Design the floor of a tilting test-tube rack for a laboratory shaker. It carries the round bottoms of 24 tubes, 16 mm across, and must keep them from dropping through or wandering while the rack orbits, tilted up to 45°.

Datum: centre of the floor's underside. The tubes stand in two rows 28 mm apart, twelve to a row at 25 mm pitch.

- Guide: a channel 60 mm wide outside and 300 mm long, with its web 6 mm up and its flanges reaching 16.5 mm up. It is fixed to the floor's sides and holds the tubes' straight walls.
- Rack ends: each has two M3 nuts above the floor, at (±20, ±154).
- Upper hole plate: its edges come down to 17.5 mm.

Full tubes weigh about 26 g each, 6 N in all, and are pushed in by hand with a few newtons. The rack is rinsed, wiped with 70% ethanol and steamed at 121 °C. One per shaker, 1,000 a year.

Each tube needs a seat that centres it, and a hole smaller than the tube does that. The holes are 14 mm across. A 16 mm round bottom sinks 8 - √(8² - 7²) = 4.1 mm into one and rests on its rim. It cannot drop through, and it finds the middle by itself. With the tubes out, rinse water drains through the same holes.

The floor is a channel of 1 mm stainless 304, laser-cut, folded and polished, 320 mm long. It is 62 mm wide outside, so the 60 mm guide fits between its flanges and can be spot-welded to them. The flanges are 16.5 mm high, level with the guide's, and stop 1 mm short of the upper plate. They also stiffen the long sheet, which carries little.

Between neighbouring holes 11 mm of metal remains, and the holes end 8 mm before the bends. Four 3.4 mm holes take the M3 screws into the rack ends.

CAD program (build123d, mm):

```python
"""Rack floor."""

from build123d import *

CLEAR = {3: 3.4, 4: 4.5, 5: 5.5, 6: 6.6}  # screw holes, ISO 273 medium


def corners(x, y):
    return [(-x, -y), (x, -y), (x, y), (-x, y)]


RACK_W = 62
RACK_L = 320
RACK_FLANGE = 16.5
RACK_T = 1
TUBE_PITCH = 25
TUBE_ROWS = 28
TUBE_N = 12
TUBE_SEAT = 14  # the tube's round bottom stands in it
RACK_SCREWS = corners(20, 154)


def section(points, t):
    """Section of a sheet bent at an inside radius of one thickness; its outer corners run anticlockwise."""
    with BuildSketch() as sketch:
        with BuildLine():
            FilletPolyline(points, radius=2 * t)
            offset(amount=t, side=Side.LEFT)
        make_face()
    return sketch.sketch


def channel(width, height, length, t):
    """A U along y that stands on z = 0."""
    with BuildPart() as part:
        with BuildSketch(Plane.XZ):
            add(section([(-width / 2, height), (-width / 2, 0), (width / 2, 0), (width / 2, height)], t))
        extrude(amount=length / 2, both=True)
    return part.part


def rack_holes(d, screws=RACK_SCREWS):
    with BuildSketch() as sketch:
        with GridLocations(TUBE_ROWS, TUBE_PITCH, 2, TUBE_N):
            Circle(d / 2)
        for at in screws:
            with Locations(at):
                Circle(CLEAR[3] / 2)
    return sketch.sketch


d = TUBE_SEAT

with BuildPart() as part:
    add(channel(RACK_W, RACK_FLANGE, RACK_L, RACK_T))
    extrude(rack_holes(d), RACK_T, mode=Mode.SUBTRACT)

result = part.part
```
